Needed: the upper cover for the hinged arm of a plate washer, over the wash head and its hoses.

Datum: hinge axis at the arm's middle; x right, y front, z up, arm lowered.

- Arm body below: 148 mm wide. Its roof follows a side-view arc of radius 470 with its crest at y 25.5, z 66. Its sides end at y 197.5; in front of them the cover closes the arm down to z 29.
- Tapping screws 2.9 mm come up through the arm. Tips at z 71 for x ±48, y 63.5 and 107.5; at z 73 for x ±63, y 5.5.
- Head plate and screws inside: x ±54, up to y 200.5, z 54.
- Tower wall at x -76; a plate being loaded begins at y 215.5; ceiling z 108.
- A hand may press with 100 N at y 193.5.
- Wiped with ethanol.
- 1,000 a year.

The cover must look clean, close the front and carry a leaning hand. A moulded PC-ABS shell with a 2.5 mm skin does this, and the screws come from below, so none shows.

The top is an arc of radius 440 with its crest 88 mm above the hinge, 20 mm under the ceiling. A facet slopes off along each side, and an arrowhead is sunk in the middle. The inside follows the arrowhead, so the wall stays even. The front wall ends at y 213, 2.5 mm short of the plate.

Six bosses stand directly on the arm's roof, while the edges keep a 0.4 mm gap. The screws therefore clamp boss on roof and the seam never binds. The screws bite 6.5 to 12 mm, depending on how far the roof has fallen at each place. The boss holes are moulded with a taper, about 2.3 mm at the mouth, so nothing is drilled afterwards.

The part in build123d (millimetres):

```python
"""Arm cover. The brief's datum, the hinge axis at the arm's middle, lies at x 200, y 14.5, z 92 here; the axes point the same way."""

from itertools import product as grid
from math import cos, radians, tan
from build123d import *

X = Vector(1, 0, 0)
Z = Vector(0, 0, 1)
CUT = Mode.SUBTRACT
PILOT = 2.3
SKIN = 2.5
DRAFT = 0.6
CORNER = 5
ROOT_R, SHUT_OFF = 0.6, 3.5  # radius at the roots of ribs and bosses; lean of edges where the mould's halves shut on each other
ARM_X, ARM_W, ARM_L, ARM_EDGE_Z, HORN_Y, SEAM_GAP = 200, 148, 228, 121, 212, 0.4
ARM_ARC, ARM_EDGE, ARM_SEAM, FACET = (110, 180, 440), (102, 176.5, 425), (40, 158, 470), 18
PIVOT_Y = 14.5
PIVOT_Z = 92
ARM_Z = PIVOT_Z - PIVOT_Y
HEAD_SCREWS, COVER_SCREWS = list(grid((ARM_X - 48, ARM_X + 48), (78, 122))), [(ARM_X - 63, 20), (ARM_X + 63, 20)]


def about(middle, size):
    return middle - size / 2, middle + size / 2


def prism(xs, ys, zs, r=CORNER, inset=0, lean=DRAFT):
    """A block with round corners that narrows from the first z to the second."""
    base = Plane((sum(xs) / 2, sum(ys) / 2, zs[0]), x_dir=X, z_dir=Z * (zs[1] - zs[0]))
    with BuildPart() as body:
        with BuildSketch(base):
            plan = Rectangle(xs[1] - xs[0] - 2 * inset, ys[1] - ys[0] - 2 * inset)
            if r:
                fillet(plan.vertices(), max(r - inset, min(r, 2.5)))
        extrude(amount=abs(zs[1] - zs[0]))
        draft(body.faces().filter_by(lambda face: abs(face.normal_at().Z) < 0.5), base, lean)
    return body.part


def under(arc, inset=0):
    """All that lies under an arc of the side view."""
    y, z, r = arc
    return Solid.make_cylinder(r - inset, 500, Plane((-100, y, z - r), x_dir=-Z, z_dir=X))


def turned(*points):
    """A solid of revolution from (diameter, z) points."""
    with BuildPart() as body:
        with BuildSketch(Plane.XZ):
            Polygon(*[(d / 2, z) for d, z in points], align=None)
        revolve(axis=Axis.Z)
    return body.part


def boss(x, y, zs, d=7):
    return Solid.make_cone(d / 2 + abs(zs[1] - zs[0]) * tan(radians(DRAFT)), d / 2, abs(zs[1] - zs[0]), Plane((x, y, zs[0]), z_dir=Z * (zs[1] - zs[0])))


def roofed(solid, r):
    """The solid with the edges between its walls and its top rounded."""
    top = [edge for face in solid.faces() if face.normal_at().Z > 0.5 for edge in face.edges()]
    return solid.fillet(r, [edge for face in solid.faces() if abs(face.normal_at().Z) < 0.1 for edge in face.edges() if edge in top])


def arm_prism(inset=0):
    return prism(about(ARM_X, ARM_W), (0, ARM_L), (ARM_Z, 190), inset=inset)


def beyond_horns(gap=0):
    """All that lies in front of the arm's two tips."""
    return Pos(50, HORN_Y + gap, ARM_EDGE_Z) * Rot(X=SHUT_OFF) * Solid.make_box(300, 100, 200, Plane((0, 0, -100)))


def scoop(inset=0):
    """The arrowhead sunk in the cover; on the outside its flanks blend into its floor."""
    with BuildPart() as arrow:
        for z, heel, waist, tip in ((166.2, (54, 0), (29, 69), 120), (184, (64, -12), (31, 100), 226)):
            with BuildSketch(Pos(ARM_X, 0, z - inset)):
                with BuildLine():
                    for side in (-1, 1):
                        ThreePointArc((side * (heel[0] + 0.6 * inset), heel[1]), (side * (waist[0] + 0.6 * inset), waist[1]), (0, tip + inset))
                    Line((-heel[0] - 0.6 * inset, heel[1]), (heel[0] + 0.6 * inset, heel[1]))
                make_face()
        loft(ruled=True)
        if not inset:
            fillet(arrow.faces().sort_by(Axis.Z)[0].edges().filter_by(GeomType.CIRCLE), SKIN / 2)
    return arrow.part


def crown(inset=0):
    """The cover's solid shape: an arched top with a facet along each side."""
    y, z, r = ARM_EDGE
    edge, rise = r - inset / cos(radians(FACET)), tan(radians(FACET))
    facets = turned((0, -80), (2 * (edge - 6 * rise), -80), (2 * (edge + 40 * rise), -34), (2 * (edge + 40 * rise), 34), (2 * (edge - 6 * rise), 80), (0, 80))
    return arm_prism(inset) & under(ARM_ARC, inset) & (Plane((ARM_X, y, z - r), x_dir=-Z, z_dir=X) * facets)


def below_cover(lift=0):
    horns = (under(ARM_SEAM, -SEAM_GAP - lift) & Solid.make_box(300, 360, 200, Plane((50, -60, 0)))) - beyond_horns(SEAM_GAP)
    return horns + Solid.make_box(300, 360, ARM_EDGE_Z + lift, Plane((50, -60, 0)))


hollow = roofed(crown(SKIN) - scoop(SKIN), SKIN / 2)
arrow = hollow.edges().filter_by_position(Axis.X, *about(ARM_X, ARM_W / 2)).sort_by(SortBy.LENGTH)[-2:]
with BuildPart() as cover:
    add(roofed(crown(), 2))
    add([scoop(), hollow.fillet(1, arrow), below_cover()], mode=CUT)
    add([(boss(x, y, (180, 145)) & crown(1)) - under(ARM_SEAM) for x, y in HEAD_SCREWS + COVER_SCREWS])
    fillet(cover.edges(Select.NEW), ROOT_R)
    add([boss(x, y, (145, 180), PILOT - 0.5) & crown(2) for x, y in HEAD_SCREWS + COVER_SCREWS], mode=CUT)

result = cover.part
```
